- Wheel of a servo's second gear, fixed to a steel pinion that turns in a bush on top of a plastic pillar.
- Datum: the top of that bush, z up, on the wheel's axis.
- Pillar: 6 mm across, its top at z −0.1, running down past the wheel.
- Steel pinion: 10 teeth, module 0.3, shift +0.5, turned down to 3.3 mm from z 0 to 2.1. Full teeth above form a shoulder.
- Driven by 11 bronze teeth, module 0.3, 20°, shift +0.5, on an axis 8.4 mm away, between z −3.1 and −1.2.
- On that same axis a 12.3 mm wheel reaches up to z −2.95, a 6.4 mm gear starts at z −1.0, and a 14.1 mm wheel starts at z 2.5.
- It can rise by 0.15 mm in use.
- 11 N at the teeth at stall; 1,100 rpm; greased.
- 10,000 a year.

Its teeth have to mesh well below the place where it is held, with a pillar in between. So the wheel is a cup: teeth round the rim, a floor on the pinion, and the pillar inside.

The centres call for 45 teeth, 13.77 mm over the tips. That size fits only between the wheel below and the gear that starts at z −1.0, so the toothed rim is 1.3 mm thick, from z −2.7 to −1.4. Above it the cup narrows to 8.4 mm and clears that gear by 1 mm. The 6.6 mm bore leaves 0.3 mm round the pillar.

The floor is 1.95 mm thick. A broached hole in it matches the pinion's shortened teeth and is 0.02 mm tight, so the teeth carry the torque and the shoulder sets the height.

At 11 N brass is enough. It turns and broaches easily. With a bronze pinion it isn't the best pair, since two copper alloys tend to pick up on each other: the teeth depend on their grease, and their wear has to be tried on the first servos.

The part in CadQuery (millimetres):

```python
"""Second wheel. A cup that hangs over the pillar.

It is built up from the rim's underside, which is z -2.7 in the brief.
FIRST_Z, CUP_FLOOR and the other heights count from the servo's underside, where the brief's datum is at 22.6.
"""

import math
import cadquery as cq

LEAD_IN = 0.3
FLOAT = 0.15  # the gears' end play
MESH_2 = (0.3, 11, 45, 0.5, 0.04)
MESH_3 = (0.3, 10, 46, 0.5, 0.03)
PRESSURE_ANGLE = 20
ADDENDUM, DEDENDUM, ROOT_ROUND = 0.95, 1.25, 0.25  # in modules: the tips are turned short, for a wider land and more room in the roots
PINION_BACKLASH = 0.01  # the wheel takes the rest


def pinion_of(mesh):
    return mesh[0], mesh[1], mesh[3], PINION_BACKLASH


def wheel_of(mesh):
    return mesh[0], mesh[2], -mesh[3], mesh[4] - PINION_BACKLASH


def tip_d(gear):
    module, teeth, shift, _ = gear
    return module * (teeth + 2 * (shift + ADDENDUM))


def root_d(gear):
    module, teeth, shift, _ = gear
    return module * (teeth + 2 * (shift - DEDENDUM))


PRESS = 0.02
BREAK = 0.1
FIRST_Z = 18.6
FIRST_FACE = 0.9
SECOND_FACE = 1.3
STEP = FLOAT + 0.25  # from one gear up to the next that passes over it: 0.25 is left when the lower has used all its end play
CUP_D, CUP_BORE, CUP_FLOOR = 8.4, 6.6, 22.75
SECOND_STUB = 3.3
OUTPUT_FACE = 3
SECOND_WHEEL_Z = FIRST_Z + FIRST_FACE + STEP
THIRD_Z = SECOND_WHEEL_Z + SECOND_FACE + STEP
OUTPUT_WHEEL_Z = THIRD_Z + BREAK
OUTPUT_WHEEL_TOP = OUTPUT_WHEEL_Z + OUTPUT_FACE
THIRD_WHEEL_Z = OUTPUT_WHEEL_TOP + STEP
CUP_TOP = THIRD_WHEEL_Z - STEP


def toothed(gear, thinner=0):
    """An involute gear's outline with round roots, and a tooth on +x."""
    module, teeth, shift, backlash = gear
    alpha = math.radians(PRESSURE_ANGLE)
    base, root, tip = module * teeth / 2 * math.cos(alpha), root_d(gear) / 2, tip_d(gear) / 2
    thick = module * (math.pi / 2 + 2 * shift * math.tan(alpha)) - backlash - thinner
    heel = root + ROOT_ROUND * module
    foot = max(base, heel)
    middle = (foot + tip) / 2

    def point(r, side, tooth):
        roll = math.acos(min(base / r, 1))
        half = thick / (module * teeth) + math.tan(alpha) - alpha - math.tan(roll) + roll
        turn = 2 * math.pi * tooth / teeth + side * half
        return r * math.cos(turn), r * math.sin(turn)

    outline = cq.Workplane("XY").moveTo(*point(heel, -1, 0))
    for k in range(teeth):
        if foot > heel:
            outline = outline.lineTo(*point(foot, -1, k))
        outline = (
            outline.threePointArc(point(middle, -1, k), point(tip, -1, k))
            .threePointArc(point(tip, 0, k), point(tip, 1, k))
            .threePointArc(point(middle, 1, k), point(foot, 1, k))
        )
        if foot > heel:
            outline = outline.lineTo(*point(heel, 1, k))
        outline = outline.threePointArc(point(root, 0, k + 0.5), point(heel, -1, k + 1))
    return outline.close()


def keyed_hole(gear, stub, depth):
    """The broached hole that grips a pinion's shortened teeth by their tips and flanks."""
    core = cq.Workplane("XY").circle((stub - PRESS) / 2).extrude(depth)
    return toothed(gear, thinner=PRESS).extrude(depth).intersect(core)


wheel = (
    cq.Workplane("XY")
    .circle(CUP_D / 2)
    .extrude(CUP_TOP - SECOND_WHEEL_Z)
    .faces(">Z")
    .edges()
    .chamfer(LEAD_IN)
    .union(toothed(wheel_of(MESH_2)).extrude(SECOND_FACE))
    .cut(cq.Workplane("XY").circle(CUP_BORE / 2).extrude(CUP_FLOOR - SECOND_WHEEL_Z))
    .cut(keyed_hole(pinion_of(MESH_3), SECOND_STUB, CUP_TOP - SECOND_WHEEL_Z))
)

result = wheel
```
